Customers bolt their tools to this part, so its outer face must follow ISO 9409-1-40-4-M6: 50 mm pilot, 25 mm recess, four M6 on a 40 mm circle and a 6 mm pin hole on the same circle.

Measured from that face, the last reducer's output lies 12 mm behind. The output is 64 mm across, with a 20 mm pilot bore 3 mm deep, eight M3 threads on a 56.5 mm circle and a hole for a 3 mm locating pin on that circle. At its centre a plug's head, 13 mm across, stands 5 mm proud.

The joint sees up to 57 N m of bending and 33 N m of twist. Tools are changed often, in a dry hall. Make it for 200 arms a year.

Two bolt patterns have to fit in 12 mm of depth without getting in each other's way. The tool's pattern sits in the 50 mm pilot; the reducer's goes through a thinner rim outside it, 63 mm across and 5 mm thick. M3 heads on the 56.5 mm circle then clear the pilot by 0.5 mm and lie well below the tool face.

Under 57 N m the most loaded M3 screw gets 4 × 57/(8 × 0.0565) = 504 N.

The part is turned from C45 and blackened. Steel threads stand repeated tool changes better than aluminium, and the M6 threads run through the full 12 mm. A 19.96 mm spigot at the back centres the flange in the output. The 14 mm bore clears the plug's head.

The 6 mm hole keeps its standard size for any tool's pin. The 3 mm hole is reamed 0.02 mm under, so that the locating pin is pressed in here and not into the reducer.

The model, in build123d:

```python
"""Tool flange."""

import math
from collections import namedtuple
from build123d import *

X, Y, Z = Vector(1, 0, 0), Vector(0, 1, 0), Vector(0, 0, 1)
DOWN = (Align.CENTER, Align.CENTER, Align.MAX)
CLEAR = {3: 3.4, 4: 4.5, 5: 5.5, 6: 6.6, 8: 9, 10: 11, 12: 13.5, 16: 17.5}  # ISO 273, medium
LEAD_IN = 0.5  # chamfer at the mouth of every seat
STEEL_TIGHT = 0.02
Holes = namedtuple("Holes", "kind out at d depth")
Turned = namedtuple("Turned", "outside inside")
Dowel = namedtuple("Dowel", "d length")


def on(origin, out):
    """The plane through origin that looks along out."""
    return Plane(origin, x_dir=Y if abs(out.X) > 0.9 else X, z_dir=out)


def bolt_circle(centre, out, pcd, count, start=0):
    angles = [math.radians(start + 360 * k / count) for k in range(count)]
    return [tuple(on(centre, out).from_local_coords((pcd / 2 * math.cos(a), pcd / 2 * math.sin(a)))) for a in angles]


def dowel_hole(dowel, centre, out, pcd, count, depth=0, under=0):
    """Clocks a link to its reducer: on the bolt circle, midway between the first two screws"""
    return Holes("ream", out, bolt_circle(centre, out if sum(out) > 0 else -out, pcd, 1, 180 / count), dowel.d - under, depth or dowel.length / 2 + 1)


J6_DOWEL = Dowel(3, 8)
J6_HUB_PCD = 56.5
FLANGE_T, FLANGE_RIM_Z, ISO_PCD = 12, 7, 40
TOOL_FLANGE = Turned([(24.5, 0), (24.98, 0.5), (24.98, FLANGE_RIM_Z), (31.5, FLANGE_RIM_Z), (31.5, FLANGE_T), (9.98, FLANGE_T), (9.98, 14), (9.5, 14.5)], [(13, 0), (12.5, 0.5), (12.5, 6), (7, 6), (7, 14.5)])
TOOL_FLANGE_HOLES = {
    "tool threads": Holes("tap", -Z, bolt_circle((0, 0, 0), Z, ISO_PCD, 4, 45), 6, FLANGE_T),
    "dowel hole": Holes("ream", -Z, [(ISO_PCD / 2, 0, 0)], 6, FLANGE_T),
    "J6 dowel hole": dowel_hole(J6_DOWEL, (0, 0, FLANGE_T), Z, J6_HUB_PCD, 8, FLANGE_T - FLANGE_RIM_Z, STEEL_TIGHT),
    "rim holes": Holes("drill", Z, bolt_circle((0, 0, FLANGE_T), Z, J6_HUB_PCD, 8), CLEAR[3], FLANGE_T - FLANGE_RIM_Z)}
SINK_D = 13.4  # for ISO 10642 M6


def machine(*tables):
    """Cuts the tables' holes, pockets and seats out of the part being built."""
    for table in tables:
        for holes in table.values():
            with Locations(*[Location(on(p, holes.out)) for p in holes.at]):
                r = holes.d / 2
                Cylinder(r, holes.depth, align=DOWN, mode=Mode.SUBTRACT)
                if holes.kind == "seat":
                    Cone(r, r + LEAD_IN, LEAD_IN, align=DOWN, mode=Mode.SUBTRACT)
                if holes.kind == "sink":
                    Cone(r, SINK_D / 2, SINK_D / 2 - r, align=DOWN, mode=Mode.SUBTRACT)


def half_section(shape):
    """The sketch that a turned piece is revolved from; a third number rounds that corner."""
    points = [p[:2] for p in shape.outside + shape.inside[::-1]]
    if not shape.inside:
        points.append((0, shape.outside[-1][1]))
    if points[-1][0] == 0:
        points.append((0, shape.outside[0][1]))
    with BuildSketch(Plane.XZ, mode=Mode.PRIVATE) as sketch:
        Polygon(*points, align=None)
        for r, z, radius in (p for p in shape.outside if len(p) == 3):
            fillet(sketch.vertices().sort_by_distance((r, z, 0))[0], radius)
    return sketch.sketch


with BuildPart() as flange:
    revolve(half_section(TOOL_FLANGE), Axis.Z)
    machine(TOOL_FLANGE_HOLES)

result = flange.part
```
